The rear end of a 10 mm air cylinder has to be closed so that it can be opened for service. Distances are from a shoulder in the body, where the bore steps up to 11 mm.
1. The 10 mm bore is plain and fit to seal on from 0.5 to 1.8 mm ahead of the shoulder. Further in, it widens to let air enter.
2. A circlip, 11 × 1 mm, has its front face 0.9 mm behind the shoulder. The user's locating spigot sits behind it, so nothing may stand out there.
3. The piston's bumper, 8.2 mm across, lands on the closure 2.5 mm ahead of the shoulder when air holds the closure against the circlip.
4. Seal with an 8 × 1 mm O-ring at up to 1.05 MPa.
5. Allow for 20,000 a year.

Air can only push this closure outward, so the circlip alone can hold it, and a thread would only add cost. I turn it from 6061 aluminium and anodise it.

The flange is 10.95 mm across and 0.7 mm thick. Between shoulder and circlip there is 0.9 mm, so 0.2 mm stays free and the circlip can always snap in. At 1.05 MPa the load on it is 1.05 × 78.5 = 82 N.

The spigot is 9.92 mm in diameter and 2.7 mm long. With the flange on the circlip, its flat face stands 2.5 mm ahead of the shoulder, where the bumper lands.

The O-ring groove is 1.3 mm wide, set 0.7 mm from the inner face, which puts it on the plain length of bore. Its 8.4 mm floor leaves 0.8 mm for the 1 mm cord, a 20% squeeze. A 0.3 mm chamfer leads the spigot in.

CAD program (CadQuery, mm):

```python
"""Rear cap: z runs to the rear from its inner face, which stands 2.5 ahead of the body's shoulder under air."""

import cadquery as cq

LEAD_IN = 0.3  # chamfer on spigots and bores
BREAK = 0.15  # broken edge on small turned pieces
PLAY = 0.05  # on the diameter of a running fit
REGISTER_D = 11
BORE_D = 10
CAP_SPIGOT_D, CAP_SPIGOT_L = BORE_D - 0.08, 2.7
CAP_FLANGE_T = 0.7  # pushed to its seat, it leaves the circlip 0.2 to spare; the air holds it on the circlip
CAP_GROOVE_AT, CAP_GROOVE_W, CAP_GROOVE_D = 0.7, 1.3, 8.4

spigot, flange = CAP_SPIGOT_D / 2, (REGISTER_D - PLAY) / 2
groove_end, back = CAP_GROOVE_AT + CAP_GROOVE_W, CAP_SPIGOT_L + CAP_FLANGE_T

# Spigot with the O-ring's groove, and a flange between the body's shoulder and the circlip
cap = (
    cq.Workplane("XZ")
    .polyline([
        (0, 0), (spigot - LEAD_IN, 0), (spigot, LEAD_IN), (spigot, CAP_GROOVE_AT),
        (CAP_GROOVE_D / 2, CAP_GROOVE_AT), (CAP_GROOVE_D / 2, groove_end), (spigot, groove_end),
        (spigot, CAP_SPIGOT_L), (flange, CAP_SPIGOT_L), (flange, back - BREAK), (flange - BREAK, back),
        (0, back)])
    .close()
    .revolve(360, (0, 0, 0), (0, 1, 0))
)

result = cap
```
